A robot's wrist tilts in one crossed-roller bearing. This part holds the bearing's outer ring in the wrist body and carries the oil seal.

Heights are in mm from the bearing's outer face, positive outward.
- Bearing: 115 across; its outer ring begins at 102. Once shimmed it stands 2.02 to 2.04 proud of the wrist body.
- Wrist body: flat face 148 across at −2, with twelve M5 threads on a 128 circle. Round the bearing, a recess in this face, 120 across and 1.2 deep, holds an O-ring 116 x 1.5, which this part must cover and squeeze.
- Seal: 95 x 105 x 5, pressed in, on a turning sleeve 95 across.
- The tilting housing sweeps across the joint at +7.5 and must not touch.
- Overturning pulls up to 3.2 kN at the worst thread.
- Oil inside, hall air outside. 2,000 a year.

Height is the tight limit. The ring ends at +6, which leaves 1.5 mm to the housing as it sweeps past.

A recess of 115.03 mm, 2 deep, fits over the proud bearing and so centres the seal on the axis of rotation. The recess is 0.02 to 0.04 shallower than the bearing stands, so tightening the screws nips the bearing's ring before the face closes on the wrist body. The flat face round the recess squeezes the O-ring by 0.3 mm, which keeps the oil in at this joint. Above it a 105 mm seat takes the seal, behind a small inner lip.

The M5 heads are sunk to +0.8 and end at +5.8. Under each stay 2.8 mm of metal. Tightened to 5 N m, a screw clamps 5 / (0.2 × 0.005) = 5 kN, above the 3.2 kN pull, and presses its seat with about 150 MPa. That suits 6061-T6. All diameters are turned; the 142 mm outside leaves 2.2 mm beyond the screw seats.

CAD program (CadQuery, mm):

```python
"""J5 seal ring."""

import cadquery as cq

CLEAR = {5: 5.5}

J5_BEARING_D = 115
J5_RING_PILOT = 2
J5_RING_TOP, J5_RING_SEAT = 6, 0.8

bore, pilot, outer, inner, lip = 105 / 2, (J5_BEARING_D + 0.03) / 2, 142 / 2, 105 / 2, 103 / 2

profile = [
    (pilot, -J5_RING_PILOT + 0.3),
    (pilot + 0.3, -J5_RING_PILOT),
    (outer, -J5_RING_PILOT),
    (outer, J5_RING_TOP - 1),
    (outer - 1, J5_RING_TOP),
    (inner + 0.4, J5_RING_TOP),
    (inner, J5_RING_TOP - 0.4),
    (inner, 0.9),
    (lip, 0.9),
    (lip, 0),
    (pilot, 0),
]

ring = cq.Workplane("XZ").polyline(profile).close().revolve(360, (0, 0), (0, 1))

# screw holes with their seats
result = (
    ring.copyWorkplane(cq.Workplane("XY", origin=(0, 0, J5_RING_TOP)))
    .polarArray(128 / 2, 0, 360, 12)
    .cboreHole(CLEAR[5], 9.5, J5_RING_TOP - J5_RING_SEAT)
)
```
